We need a carrier for the hinge of a small kitchen slicer, hidden inside the rear fold of its board. The board is 430 stainless. Take the inner face of its rear wall, at mid-height, as datum.

The wall is flat for 4 mm up and down, then curves with a 4.8 mm radius into the deck and a lower flange, 17.6 mm apart. The hinge axis runs parallel to the wall, 11.8 mm in front of it and 2 mm above the datum. Two bought clip bearings carry a 6 mm pin with 0.06 mm clearance; they snap into 7.2 mm holes in 2 mm sheet and have 11 mm flanges. The first bearing's seat is 1.3 mm from the cutting plane, and the board ends at 70 mm.

A blade on the pin reaches 115 mm forward, where bearing clearance may move it 0.15 mm sideways at most. If the cutter is forced open, the first bearing is pushed up and forward with about 460 N. Hot washing; 50,000 a year.

Sideways accuracy sets the length. With the bearings 64 mm apart, 0.06 mm of clearance becomes 0.06 / 64 × 115 = 0.11 mm at the blade's front. A U 66 mm long gives that spacing and still ends inside the board.

The bearings fix the sheet at 2 mm. I choose 430 stainless, the board's own alloy, for the weld. The part is pierced and blanked from strip, both holes in one stroke so that they line up, and then folded twice with a 2 mm inside radius.

The strap is 8 mm high, to lie on the flat of the wall. The ears slope outward past the curves and reach the full 17.6 mm, so they bear on both deck and flange. Under 460 N the ear's 9.7 mm long top edge presses on the deck with about 460 / (9.7 × 2) = 24 MPa. Each ear is 19 mm deep, which leaves 3.6 mm of metal in front of the hole.

The model, in FreeCAD:

```python
"""Pivot bracket. A plain U that carries both bushes; its back lies on the rear wall at y = 0, which squares it to the cutting plane."""

import FreeCAD as App
import Part
from FreeCAD import Vector

BOARD_W = 128
BOARD_H = 20
FOLD_R = 6
SHEET = 1.2
WALL_Y = BOARD_W / 2 - SHEET
PIVOT_Y = 51
PIVOT_DROP = 8
EYE_Y, EYE_Z = WALL_Y - PIVOT_Y, BOARD_H / 2 - PIVOT_DROP  # the pivot, from the rear wall and above its middle
PLATE = 2
PIVOT_HOLE = 7.2
BRACKET_L, BEND_R, EAR_L, EAR_CORNER, EAR_SHOULDER = 66, 2, 19, 2, 6
STRAP_H, EAR_H, OUTER_R = BOARD_H - 2 * FOLD_R, BOARD_H - 2 * SHEET, BEND_R + PLATE


def rounded_block(length, depth, radius):
    block = Part.makeBox(length, depth, EAR_H, Vector(-length / 2, -EAR_L, -EAR_H / 2))
    # the two upright edges at the back
    edges = [e for e in block.Edges if abs(e.CenterOfMass.z) < 1e-6 and e.CenterOfMass.y > -EAR_L / 2]
    return block.makeFillet(radius, edges)


inside = rounded_block(BRACKET_L - 2 * PLATE, EAR_L - PLATE, BEND_R)
bracket = rounded_block(BRACKET_L, EAR_L, OUTER_R).cut(inside)

upper = [(0, STRAP_H / 2), (-OUTER_R, STRAP_H / 2), (-EAR_SHOULDER, EAR_H / 2), (-EAR_L, EAR_H / 2)]
lower = [(y, -z) for y, z in reversed(upper)]
outline = Part.makePolygon([Vector(-BRACKET_L / 2, y, z) for y, z in upper + lower + upper[:1]])
ear = Part.Face(outline).extrude(Vector(BRACKET_L, 0, 0))
# the long edges at the top and bottom of the ears
corners = [e for e in ear.Edges if abs(e.CenterOfMass.x) < 1e-6 and abs(e.CenterOfMass.z) > EAR_H / 2 - 1e-6]
ear = ear.makeFillet(EAR_CORNER, corners)
eye = Part.makeCylinder(PIVOT_HOLE / 2, BRACKET_L + 2, Vector(-BRACKET_L / 2 - 1, -EYE_Y, EYE_Z), Vector(1, 0, 0))

result = bracket.common(ear).cut(eye).removeSplitter()
Part.show(result)
```
